Design the beam of a bench XY table, which carries a guide rail, a ball screw and a tool carriage across two base carriages; 300 are needed a year. Heights run from its underside and lengths from the end away from the motor, with end plates at 0 and 416 mm, each bringing two 3 mm dowels (±16.5, height 10.5) and two M4 screws (±10, height 10). A 12 mm rail with M3 screws every 25 mm and a 27 mm wide bearing bracket stand at height 14, the bracket pushing 1,060 N toward the motor against a face at 404, while the carriage reaches down to height 25 and its guide block, 27 mm wide, to 17. Limit switches are held on one side by M3 square nuts at height 18.5. Underneath come M4 screws in rows at ±15, at 10.5, 82.5, 333.5 and 405.5, and centre-line dowels of 3 mm: those at 78.5 and 337.5 locate, those at 14.5 and 401.5 must allow 3 mrad of swing. The tool can push 474 N sideways at the middle of the 323 mm span, at height 67.

A constant section with slots and a channel suits an extrusion in 6063-T6, 40 x 24 mm. Extruding alone will not hold a rail straight, so a groove 12.02 mm wide and 1.7 mm deep is milled along the channel. The 27 mm bracket pocket is milled with it, to the same floor, and its end at 404 takes the thrust.

T-slots under the rail and at ±15 below take threaded strips, so the aluminium needs no row of tapped holes. Two side slots take M3 nuts. Screw ports run the full length and are tapped 13 mm deep at each end.

A 6 mm web between two chambers gives the centre-line dowels metal to sit in. The locating holes are 3.02 mm; the outer ones are 3.4 mm, for the swing.

The sideways push bends the beam with 474 × 0.323 / 4 = 38 N m. The 7.2 mm band of floor above the lower slots, its halves tied by the metal under the rail slot, has a modulus of about 1,800 mm³, so it would see 21 MPa.

Acting at height 67, the push also twists the beam, with at most 474 × 0.067 = 32 N m, or 16 N m toward each end. The rail slot parts the band into two bars of 16.3 x 7.2 mm, which take 8 N m each. Their torsion modulus is 0.25 × 16.3 × 7.2² = 211 mm³, so they see 38 MPa in shear. Together that makes √(21² + 3 × 38²) = 69 MPa, against a yield of about 170 MPa for 6063-T6, so the beam holds.

The model, in CadQuery:

```python
"""X profile."""

import cadquery as cq

SPAN = 323  # between the two base screws
X_LENGTH = 416
M4_D, M4_CORE = 4, 3.3
SMALL_LEAD_IN = 0.3  # chamfers at the mouths of dowel holes and the rail's groove
DOWEL_D = 3
DOWEL_SLIP_D = DOWEL_D + 0.02
DOWEL_SLIP_L = 6
PLATE_DOWEL_X, PLATE_DOWEL_Y, BRIDGE_DOWEL_X = 16.5, 10.5, 32  # in the profile's ends; from each base screw, along the beam
SQUARING_D = 3.4  # room for each outer centre-line dowel, so that the base axis below can be swung square about the inner one
PROFILE_W, PROFILE_H, PROFILE_R = 40, 24, 0.5
CHANNEL_W, FLOOR = 28, 14  # rail and bracket stand on the floor
RAIL_SHOULDER, RAIL_PLAY = 1.7, 0.02  # the rail's milled groove, the datum of the whole axis
POCKET_W, POCKET_R, POCKET_RUN_OUT = 27, 2.5, 4  # for the bracket, milled with the groove
# T-slots: mouth, lip, width, depth, corner
SLOT = (4.4, 1.8, 7.4, 5, 1)  # two underneath, for GB/T 39 M4 square nuts or tapped strips
RAIL_SLOT = (4.4, 1.8, 7.4, 5.6, 1)  # in the groove's floor, for a tapped strip
SIDE_SLOT, SIDE_SLOT_Y = (3.4, 1.3, 5.9, 2.2, 0.3), 18.5  # for DIN 562 M3 square nuts
PORT_X, PORT_Y, PORT_THREAD = 10, 10, 13  # screw ports for the two plates
VOID, WEB, WALL = (6.3, 3.1), 6, 1.8  # two chambers, and the web between them that takes the centre-line dowels
RAIL_W = 12
TOOL_HOLES = 30
BRACKET_BACK = 43
BRACKET_FOOT_L = 31
STANDING = (True, False, False)


def seat(body, mouth, spots, d, depth, lead_in=SMALL_LEAD_IN):
    """A bore with its lead-in at each spot on the mouth's workplane."""
    return body.copyWorkplane(mouth).pushPoints(spots).cskHole(d, d + 2 * lead_in, 90, depth=depth)


PLATE_DOWELS = [(s * PLATE_DOWEL_X, PLATE_DOWEL_Y) for s in (-1, 1)]
PIVOTS_AT = [X_LENGTH / 2 + s * (SPAN / 2 - BRIDGE_DOWEL_X) for s in (-1, 1)]
SQUARING_AT = [X_LENGTH / 2 + s * (SPAN / 2 + BRIDGE_DOWEL_X) for s in (-1, 1)]


def t_slot(slot, x, y, angle=0):
    """A T-slot along the profile whose mouth lies at (x, y) and which reaches into +y before it is turned."""
    mouth, lip, width, depth, corner = slot
    return (
        cq.Workplane("XY")
        .box(width, depth, X_LENGTH, centered=STANDING)
        .edges("|Z and >Y")
        .fillet(corner)
        .translate((0, lip, 0))
        .union(cq.Workplane("XY").box(mouth, lip, X_LENGTH, centered=STANDING))
        .rotate((0, 0, 0), (0, 0, 1), angle)
        .translate((x, y, 0))
    )


def profile():
    """The extruded profile, with the origin in the middle of its underside."""
    ledge = FLOOR + RAIL_SHOULDER
    channel = cq.Workplane("XY").box(CHANNEL_W, PROFILE_H, X_LENGTH, centered=STANDING).translate((0, ledge, 0))
    groove = (
        cq.Workplane("XY")
        .box(RAIL_W + RAIL_PLAY, PROFILE_H, X_LENGTH, centered=STANDING)  # for an MGN12 rail
        .translate((0, FLOOR, 0))
    )
    chambers = (
        cq.Workplane("XY")
        .pushPoints([(s * (WEB + VOID[0]) / 2, WALL + VOID[1] / 2) for s in (-1, 1)])
        .rect(*VOID)
        .extrude(X_LENGTH)
        .edges("|Z")
        .fillet(1)
    )
    body = (
        cq.Workplane("XY")
        .box(PROFILE_W, PROFILE_H, X_LENGTH, centered=STANDING)
        .cut(channel)
        .edges("|Z and (<Y or >Y)")
        .fillet(PROFILE_R)
        .cut(groove)
        .edges("|Z")
        .edges(cq.selectors.BoxSelector((-RAIL_W, ledge - 0.1, 0), (RAIL_W, ledge + 0.1, X_LENGTH)))
        .chamfer(SMALL_LEAD_IN)
        .cut(t_slot(RAIL_SLOT, 0, FLOOR, 180))
    )
    for s in (-1, 1):
        body = body.cut(t_slot(SLOT, s * TOOL_HOLES / 2, 0))
        body = body.cut(t_slot(SIDE_SLOT, s * PROFILE_W / 2, SIDE_SLOT_Y, s * 90))
    return body.cut(chambers)


def pocket_ends(length):
    """The bracket's heel stops on the second."""
    return length - BRACKET_BACK - POCKET_RUN_OUT, length - BRACKET_BACK + BRACKET_FOOT_L


start, stop = pocket_ends(X_LENGTH)
pocket = (
    cq.Workplane("XY")
    .box(POCKET_W, RAIL_SHOULDER, stop - start, centered=STANDING)
    .edges("|Y")
    .fillet(POCKET_R)
    .translate((0, FLOOR, start))
)
part = profile().cut(pocket)

near_end = cq.Workplane("back")
far_end = cq.Workplane("front", origin=(0, 0, X_LENGTH))
underside = cq.Workplane("XZ")

ports = [(-PORT_X, PORT_Y), (PORT_X, PORT_Y)]
part = part.copyWorkplane(far_end).pushPoints(ports).hole(M4_CORE)
for end in (near_end, far_end):
    part = part.copyWorkplane(end).pushPoints(ports).hole(M4_D, PORT_THREAD)
    part = seat(part, end, PLATE_DOWELS, DOWEL_SLIP_D, DOWEL_SLIP_L)
for d, spots in ((DOWEL_SLIP_D, PIVOTS_AT), (SQUARING_D, SQUARING_AT)):
    part = seat(part, underside, [(0, z) for z in spots], d, FLOOR)

result = part
```
